A log arm's wrist is worked by one double-acting cylinder. Its piston is the part wanted here, 40 a year.

- Cylinder bore: 70 mm, honed.
- Rod: 40 mm, with a shoulder whose outer edge is chamfered 1 mm, then a seat of 26 mm. A thread relief runs from 36 to 42 mm behind the shoulder, and an M24 × 2 nut, 36 mm across flats, follows.
- Seal set, to ISO 6547: a compact seal 20 mm wide on a 55 mm floor, with a guide ring 5 mm wide on a 66 mm floor at each side of it. The rings can be folded into closed grooves.
- Oil must not pass along the rod's seat; an O-ring 25 × 3 is available.
- Loads: 48 kN towards the shoulder, 45 kN towards the nut.
- The guide rings, not the metal, are to touch the bore.

The guide rings do the sliding, so the body needs strength more than a bearing surface. I turn it in one piece from C45 bar.

The length is 42 mm. It covers the rod's thread relief, so the nut starts on full thread. The outside is 69 mm, which keeps the metal 0.5 mm off the bore. The seal and its guide rings share one stepped groove, 30 mm wide in all, in the middle of the length. That leaves a 6 mm land at each end.

The O-ring's groove is in the bore, 31 mm in diameter and 4 wide. It lies near the shoulder, under a guide ring's shallow step and not under the deep seal groove, so 17.5 mm of wall remains outside it.

At 48 kN the shoulder bears on about 557 mm², or 86 MPa. The nut's chamfered face bears only out to 33.2 mm in diameter, so under it 45 kN on 293 mm² gives 154 MPa. C45 takes both.

CAD program (CadQuery, mm):

```python
"""Piston 70."""

import cadquery as cq

bore, piston, seat = 70, 42, 26
floor, width, step, guide = 55, 20, 66, 5  # ISO 6547: floor and width for the seal, and for the guide ring on each side
edge = 0.5


def groove(d, z, width):
    return cq.Workplane("XY", origin=(0, 0, z)).circle(bore).circle(d / 2).extrude(width)


def groove_in(d, z, width):
    return cq.Workplane("XY", origin=(0, 0, z)).circle(d / 2).extrude(width)


def make_piston_70():
    """z = 0 is the rod's shoulder."""
    return (
        cq.Workplane("XY", origin=(0, 0, -piston))
        .circle((bore - 1) / 2)
        .circle(seat / 2)
        .extrude(piston)
        .faces("|Z")
        .edges()
        .chamfer(edge)
        .cut(groove(step, -(piston + width) / 2 - guide, width + 2 * guide))
        .cut(groove(floor, -(piston + width) / 2, width))
        .cut(groove_in(seat + 5, -10, 4))
    )


result = make_piston_70()
```
